Two steel posts rise through the plastic deck of a laboratory mixer. Each hole needs a ring that hides its edge and covers the gap, without having to seal it.

The deck is 3 mm thick and the hole 34 mm in diameter. Taking the hole's centre at the deck's top face as datum, the post is 25 mm in diameter, upright, and may stand up to 1 mm off centre. The ring should not rub on it, as the machine shakes slightly in use.

The ring is pushed in from above by hand before the post is fitted, and then has to stay put while staff wipe the deck with a cloth and 70% ethanol. No other load acts on it. Rooms are at 4 to 40 °C. With two in each machine, we need 4,000 a year.

A ring that snaps in by hand has to give and spring back, so it is compression moulded in silicone, which also stands wiping with ethanol.

The neck is 34 mm across and 3 mm long, to fill the hole through the deck's thickness. Below it a lip reaches out 1 mm all round and holds the ring down. The end under the lip tapers to 33 mm, so it enters the hole by itself and then squeezes the lip through. An undercut of 1 mm is small enough for the rubber to be pulled off its mould.

A 28 mm bore leaves 1.5 mm round a centred post, and still 0.5 mm if the post is 1 mm off. The wall at the neck is 3 mm.

On top, a flange of 44 mm diameter covers the hole's edge by 5 mm. It is 2 mm high and slopes to 1 mm at the rim, so that a cloth slides over it.

The part in build123d (millimetres):

```python
"""Trim ring. Its lip springs out under the deck."""

from build123d import *

WALL = 3
RING_HOLE = 34
RING_D, RING_BORE, RING_H, RING_LIP = 44, 28, 2, 1

neck = RING_HOLE / 2
with BuildPart() as ring:
    with BuildSketch(Plane.XZ):
        Polygon((RING_BORE / 2, RING_H), (RING_BORE / 2, -WALL - 3), (neck - 0.5, -WALL - 3), (neck + RING_LIP, -WALL - 0.5), (neck + RING_LIP, -WALL), (neck, -WALL),
                (neck, 0), (RING_D / 2, 0), (RING_D / 2, 1), (RING_D / 2 - 3, RING_H), align=None)
    revolve(axis=Axis.Z)

result = ring.part
```
